- Purpose: the soft end of a prosthetic finger. It grips, and lets a force sensor feel the press. Distances run from the finger's last joint.
- Metal link inside: a body 8.8 mm high and 8.6 mm wide to 12 mm, then a stem 4.4 mm square to 36.5 mm, with an M2 thread in its end.
- Sensor film: 8 x 3 x 0.3 mm, on the stem's palm side, middle at 32 mm. Its plug, 4.5 x 1.7 x 1.2 mm, lies at 17 mm.
- On the thumb side a cord's drum and post stand out to 5.7 mm from the middle, as far as 6.3 mm along. The cord round the post adds 1 mm.
- The finger's middle section, 6 mm wide at the joint, swings in from the palm side as the tip bends 113°.
- Next finger: its knuckle lies 18 mm away, centre to centre.
- Press on the pad: 5.4 N in use, 20 N at rest.
- 160 a year.

The press must reach the film and not leak into the stem. So I mould the cap in silicone of 70 Shore A and let it float.

Its root hugs the link's body. Further on it stands 0.5 mm clear of the stem all round. Only a puck, 8.1 mm long and 2.5 mm wide, touches the film, with 0.1 mm squeeze.

At the tip, the screw holds a shoulder washer with a 3 mm sleeve. The cap's 1.4 mm floor has a 4 mm hole round it and 0.1 mm play at each face, so the screw never clamps the silicone. A dished end hides the screw's head.

The cap tapers from 16.8 to 14.8 mm and so stays narrower than the 18 mm between knuckles. Its root is part of a sphere, open on the palm side for the bending joint and notched for the cord. The mould parts at the widest ring, and a core forms the inside.

The model, in CadQuery:

```python
"""Finger cap. Frosted silicone, for grip. Its root hugs the link; the rest floats round the stem and the washer, so that a press on the pad goes through the puck into the sensor. A push straight on the end closes the 0.1 mm of play and lands on the link: the sensor doesn't feel it."""

import math
import cadquery as cq

TENDON_D = 1
TONGUE_HALF = 3
LINK_HALF = 4.3
LINK_R = 4.4
DRUM_TOP = 5.7
LINK_BODY = 12
STEM_HALF = 2.2
LINK_END = 36.5
EYE_POST, EYE_POST_D = (5, 2.2), 2.6  # the cord's spliced eye lies round it, under the cap and beside the link's body
SENSOR_L = 8
SENSOR_T = 0.3
SENSOR_X = 32
SENSOR_PLUG_W = 1.7
SENSOR_PLUG_T = 1.2
PUCK_L, PUCK_W, PUCK_SQUEEZE = 7, 2.5, 0.1  # the cap's inside touches the stem only here, on the sensor
CAP_D, CAP_TIP_D, CAP_END, CAP_ROOT, CAP_FLOAT = 16.8, 14.8, 42.5, -6.4, 0.5
DISH_D, DISH_FLOOR_D, DISH_FLOOR, DISH_T = 11.5, 7, 38, 1.4
CAP_WASHER = [(0, DISH_FLOOR + 0.1 - LINK_END, 3), (DISH_FLOOR + 0.1 - LINK_END, DISH_FLOOR + 0.6 - LINK_END, 6)]  # a shoulder washer: the screw doesn't clamp the cap
CAP_NOTCH_END, DRUM_NOTCH_END = 8.2, EYE_POST[0] + EYE_POST_D / 2 + TENDON_D + 0.2  # the root is open on the palm side, so that the joint can bend


def block(x, y, z):
    """A box from and to along each axis."""
    return cq.Workplane(origin=(x[0], y[0], z[0])).box(x[1] - x[0], y[1] - y[0], z[1] - z[0], centered=False)


def finger_cap_form():
    """The cap's outside, with its dished end and the hole for the washer."""
    r, root, hole = CAP_D / 2, (CAP_ROOT, math.sqrt(CAP_D**2 / 4 - CAP_ROOT**2)), CAP_WASHER[0][2] / 2 + CAP_FLOAT
    a = math.asin(CAP_ROOT / r) / 2
    return (
        cq.Workplane("XY")
        .moveTo(*root)
        .threePointArc((r * math.sin(a), r * math.cos(a)), (0, r))
        .lineTo(CAP_END, CAP_TIP_D / 2)
        .lineTo(CAP_END, DISH_D / 2)
        .lineTo(DISH_FLOOR, DISH_FLOOR_D / 2)
        .lineTo(DISH_FLOOR, hole)
        .lineTo(DISH_FLOOR - DISH_T, hole)
        .lineTo(DISH_FLOOR - DISH_T, 0)
        .lineTo(CAP_ROOT, 0)
        .close()
        .revolve(360, (0, 0, 0), (1, 0, 0))
        .faces(">X")
        .edges(cq.selectors.RadiusNthSelector(-1))
        .fillet(1.3)
    )


def puck(sensor_x, end):
    """The boss inside a cap that presses on the force sensor."""
    return block((sensor_x - PUCK_L / 2, end), (-STEM_HALF - 2 * CAP_FLOAT, PUCK_SQUEEZE - STEM_HALF - SENSOR_T), (-PUCK_W / 2, PUCK_W / 2))


def sensor_lead_room(sensor_x):
    return block((0, sensor_x - SENSOR_L / 2 - 1), (-STEM_HALF - SENSOR_PLUG_T - CAP_FLOAT, 0), (-SENSOR_PLUG_W / 2 - CAP_FLOAT, SENSOR_PLUG_W / 2 + CAP_FLOAT))


room, top = STEM_HALF + CAP_FLOAT, DRUM_TOP + 0.2
result = (
    finger_cap_form()
    .cut(block((-9, LINK_BODY + 0.1), (-LINK_R, LINK_R), (-LINK_HALF, LINK_HALF)))
    .cut(block((-9, DRUM_NOTCH_END), (-9, LINK_R + 0.2), (LINK_HALF, top)))
    .cut(block((-9, DRUM_NOTCH_END), (-9, 0), (0, top)))
    .cut(block((-9, CAP_NOTCH_END), (-9, 0), (-TONGUE_HALF - 0.3, TONGUE_HALF + 0.3)))
    .cut(block((0, DISH_FLOOR - DISH_T), (-room, room), (-room, room)))
    .cut(sensor_lead_room(SENSOR_X))
    .union(puck(SENSOR_X, DISH_FLOOR - DISH_T))
)
```
